- Closes the chamber of an outlet valve on a vacuum pump's fixed scroll, and stops and guides the valve's rubber pad.
- Datum: the flat top of the valve boss, on the chamber's axis; minus is down into the chamber.
- Chamber: 28 mm across. Boss threads: three M4 on a 46 mm circle, at 30°, 150° and 270°.
- Pad's back when shut: -18 mm. It has to stop after 3 mm of lift.
- Pad's stem: 5 mm across, 10 mm long, pointing up.
- Spring: 10.9 mm inside, 12.5 outside. It stands on the pad and is 18 mm long when fitted.
- O-ring supplied: 31 × 2 mm.
- An equal valve has its axis 54.7 mm away. A fan starts 12 mm above the boss.
- The pad may strike 30 times a second. Gas is near atmospheric pressure, damp, about 70 °C.
- Opened yearly to change the pad. 8,000 a year.

One turned piece can be lid, stop, pad guide and spring guide, which leaves the technician few parts to handle.

A 10 mm spigot reaches down 15 mm, so its end meets the pad after 3 mm of lift. It also keeps the spring in line, with 0.45 mm of play all round. A 5.5 mm hole, 12 mm deep, takes the pad's stem; at full lift the stem still has 2 mm above it, so the pad lands on the spigot's end and not on its stem.

The lid is 54 mm across, nearly all that the neighbouring valve allows, and leaves 0.7 mm between two covers. The screws then stay outside the O-ring. The groove is 1.54 mm deep, which squeezes the 2 mm ring by 23%, and leaves 2.5 mm of the 4 mm lid. With screw heads 4 mm high, the fan is still 4 mm away.

It is turned from 6061-T6 bar in one chucking, so spigot and guide are concentric. Groove and screw holes are milled, and tumbling breaks the edges.

The part in CadQuery (millimetres):

```python
"""Valve cover."""

from math import cos, radians, sin
import cadquery as cq

CLEAR = {3: 3.4, 4: 4.5, 5: 5.5, 6: 6.6, 8: 9}


def polar(r, angle):
    return r * cos(radians(angle)), r * sin(radians(angle))


def circle_of(r, count, start=0):
    return [polar(r, start + 360 * k / count) for k in range(count)]


VALVE_SEAT_Z = 118
VALVE_BOSS_Z = 140
VALVE_SCREWS, VALVE_SEAL, VALVE_COVER_D, VALVE_COVER_T = circle_of(23, 3, 30), (31, 2), 54, 4  # the screws stand over the boss's threads
PAD_T = 4
VALVE_LIFT = 3
SPIGOT_D = 10


def groove_size(seal):
    """Outside, bore and depth of a face groove that squeezes an O-ring by 23 %."""
    bore, cord = seal
    return round(bore + 2.7 * cord, 1), bore, round(0.77 * cord, 2)


def groove(seal, z, way):
    outer, bore, depth = groove_size(seal)
    return cq.Workplane("XY", origin=(0, 0, z)).circle(outer / 2).circle(bore / 2).extrude(way * depth)


PAD_GUIDE_D, PAD_GUIDE_END = 5.5, 3
SPIGOT_L = VALVE_BOSS_Z - VALVE_SEAT_Z - PAD_T - VALVE_LIFT

spigot = cq.Workplane("XY").circle(SPIGOT_D / 2).extrude(-SPIGOT_L)

cover = (
    cq.Workplane("XY")
    .circle(VALVE_COVER_D / 2)
    .extrude(VALVE_COVER_T)
    .union(spigot)
    .faces("<Z")
    .workplane(origin=(0, 0, 0))
    .hole(PAD_GUIDE_D, SPIGOT_L - PAD_GUIDE_END)
    .cut(groove(VALVE_SEAL, 0, 1))
    .faces(">Z")
    .workplane(origin=(0, 0, 0))
    .pushPoints(VALVE_SCREWS)
    .hole(CLEAR[4])
)

result = cover
```
